A parked sampler probe drips. Design the cup that catches it.

Origin: probe axis at the tray's surface; x toward the column, y rearward, z up, mm. The 1.6 mm probe comes down to z=6. A 2.5 mm suction tube stands at (−2.5,5) with its mouth at z=4; at z=100 it turns rearward, on an 8 mm radius, into a post. The post's front face is y=17, from x=−7 to 18, with M3 threads at x=10, z=89 and 99. Your cup hangs on these and rests on the tray.

Room: x=−9 to 20, nothing forward of y=−8, nothing above z=120, where the lift passes. Hold 3 mL; if the pump fails, the overflow must run forward into the tray, never back toward the housing. Dilute acid. One per machine, 300 machines yearly.

Probe and suction tube must share one well, so I place a 14 mm bore between them, centred at (2, 2.5). The probe keeps about 3 mm from the wall and the tube 0.6. The floor is at z = 3, so the tube's mouth stands 1 mm above it and leaves little behind.

A 6 mm hole in the front, centred at z = 30, is the overflow. Below its lower edge the well holds 154 mm² x 24 mm = 3.7 mL, and the rim at z = 40 is higher, so liquid can leave only forward.

The threads sit far above the cup. A leg 4 mm thick therefore rises from its back to z = 106, flat against the post, with a notch in one corner where the tube passes.

Polypropylene stands the acid. The block is milled from the sides for its outline, then upright for the well. There the leg stands 10.5 mm from the well's axis and 103 mm above its floor, so no tool holder may come down beside it: a long 14 mm drill opens the well, and a flat-ended one of the same reach finishes it, because a drill's 4 mm point would pierce the 3 mm floor.

The model, in OpenSCAD:

```openscad
// Drain cup. It catches what drips from the parked probe; the pump's second channel sips it dry.
//
// The program's origin is the column's axis at bench height; the brief's origin, on the probe's axis at the tray's surface, lies at (-75, 8, 22).

$fn = 96;
eps = 0.01;

CLEAR_3 = 3.4;  // clearance hole for M3, ISO 273 medium

FOOT_H = 6;
BASE_T = 6;
DECK = FOOT_H + BASE_T;  // top of the base plate
TRAY_T = 10;
TRAY_TOP = DECK + TRAY_T;
DRAIN_X = [-82, -57];
DRAIN_Y = 1.5;
DRAIN_LEG = [21, 25];
DRAIN_LEG_TOP = 128;
DRAIN_CUP_TOP = 62;
DRAIN_CUP_X = [DRAIN_X[0], -60];
DRAIN_WELL = [-73, 10.5];
DRAIN_WELL_D = 14;
DRAIN_FLOOR = 25;
DRAIN_SPILL_D = 6;  // if the pump fails the well runs over forward, into the trough
DRAIN_SPILL_Z = 52;
DRAIN_SCREWS = [[-65, 121], [-65, 111]];
DIP_X = -77.5;
DIP_Z = 122;
DIP_ROOM = 2;

// A rectangle between two x and two y.
module patch(xs, ys) {
    translate([xs[0], ys[0]])
        square([xs[1] - xs[0], ys[1] - ys[0]]);
}

module brick(xs, ys, zs) {
    translate([xs[0], ys[0], zs[0]])
        cube([xs[1] - xs[0], ys[1] - ys[0], zs[1] - zs[0]]);
}

// A hole that runs down from z = 0 and opens the face there.
module drill(d, depth) {
    translate([0, 0, -depth])
        cylinder(d = d, h = depth + eps);
}

module side() {
    offset(r = -3.2) offset(delta = 3.2) {
        patch([DRAIN_Y, DRAIN_LEG[1]], [TRAY_TOP, DRAIN_CUP_TOP]);
        patch(DRAIN_LEG, [TRAY_TOP, DRAIN_LEG_TOP]);
    }
}

module cup() {
    difference() {
        translate([DRAIN_CUP_X[0], 0, 0])
            rotate([90, 0, 90])
                linear_extrude(height = DRAIN_CUP_X[1] - DRAIN_CUP_X[0])
                    side();

        // well
        translate([DRAIN_WELL[0], DRAIN_WELL[1], DRAIN_CUP_TOP])
            drill(DRAIN_WELL_D, DRAIN_CUP_TOP - DRAIN_FLOOR);

        // screw holes through the leg
        for (p = DRAIN_SCREWS)
            translate([p[0], DRAIN_LEG[0], p[1]])
                rotate([90, 0, 0])
                    drill(CLEAR_3, DRAIN_LEG[1] - DRAIN_LEG[0] + eps);

        // spill hole, from the front into the well
        translate([DRAIN_WELL[0], DRAIN_Y, DRAIN_SPILL_Z])
            rotate([90, 0, 0])
                drill(DRAIN_SPILL_D, DRAIN_WELL[1] - DRAIN_Y);

        // room for the dip tube at the leg's top corner
        brick([DRAIN_CUP_X[0] - eps, DIP_X + DIP_ROOM],
              [DRAIN_LEG[0] - eps, DRAIN_LEG[1] + eps],
              [DIP_Z - DIP_ROOM, DRAIN_LEG_TOP + eps]);
    }
}

cup();
```
